Three motor blocks hang under the welded beams of a robot frame, and must sit level with each other although welding pulls the beams out of true. This part lies between a beam and its block.

Datum: the centre of the block's top face.

- Above: the underside of a steel beam, 50 mm wide with a 2 mm wall. Its corners are rounded to 3 mm, so the middle 44 mm is flat.
- Below: the block, 31 mm long, which takes the part in an open channel 56 mm wide. The contact face lies 4 mm under the beam.
- Two M6 screws pass through at 13 mm either side, 5.5 mm behind the datum.
- Two 4 mm dowels at 16 mm either side, 8.5 mm ahead of it, rise 6 mm out of the block.
- Load: 60 N hanging, and up to 12 N·m for a moment, tipping the block sideways.
- 30 a year.

The beam's wall is too thin to face, so the job is to give the cutter some metal. A laser-cut steel plate does that and welds to the beam. It is cut from 6 mm plate and without holes, which leaves 2 mm to face; the program shows the seat as finished.

It is 44 x 31 mm. The width takes up all of the beam's flat, so the weld runs across the seat's front and rear ends, where the flat goes on, and not along the rounded corners. There the beads lie beyond the block's ends, and each wall of the channel is 6 mm away, so a bead cannot hold the block off. The length supports the whole block.

All three seats are faced, drilled and reamed in one set-up after welding, down to 4 mm. That puts their faces in one plane and their dowels in the right places, whatever the welds did. Seat and beam wall together give each dowel 6 mm of hold.

Tipping is taken across the width: 12 N·m over the 35 mm from the far screw to the edge is 343 N, little for an M6. The screw holes are 6.6 mm, so that the dowels alone locate.

CAD program (CadQuery, mm):

```python
"""Block seat, as finished on its beam; the blank is thicker and has no holes."""

import cadquery as cq

CLEAR = {3: 3.4, 4: 4.5, 5: 5.5, 6: 6.6}
BLOCK_T = 31
BLOCK_FRONT = -44
BLOCK_SCREWS = [(-13, -65), (13, -65)]
BLOCK_DOWELS = [(-16, -51), (16, -51)]
DOWEL_D = 4
SEAT_W = 44
SEAT_T = 4
SEAT_Y = BLOCK_FRONT - BLOCK_T / 2


def flat_plate(size, corner, thickness, cuts):
    plate = cq.Workplane("XY").rect(*size).extrude(thickness).edges("|Z").fillet(corner)
    for x, y, d in cuts:
        plate = plate.cut(cq.Workplane("XY").center(x, y).circle(d / 2).extrude(thickness))
    return plate


holes = [(x, y - SEAT_Y, d) for places, d in ((BLOCK_SCREWS, CLEAR[6]), (BLOCK_DOWELS, DOWEL_D)) for x, y in places]

result = flat_plate((SEAT_W, BLOCK_T), 2, SEAT_T, holes)
```
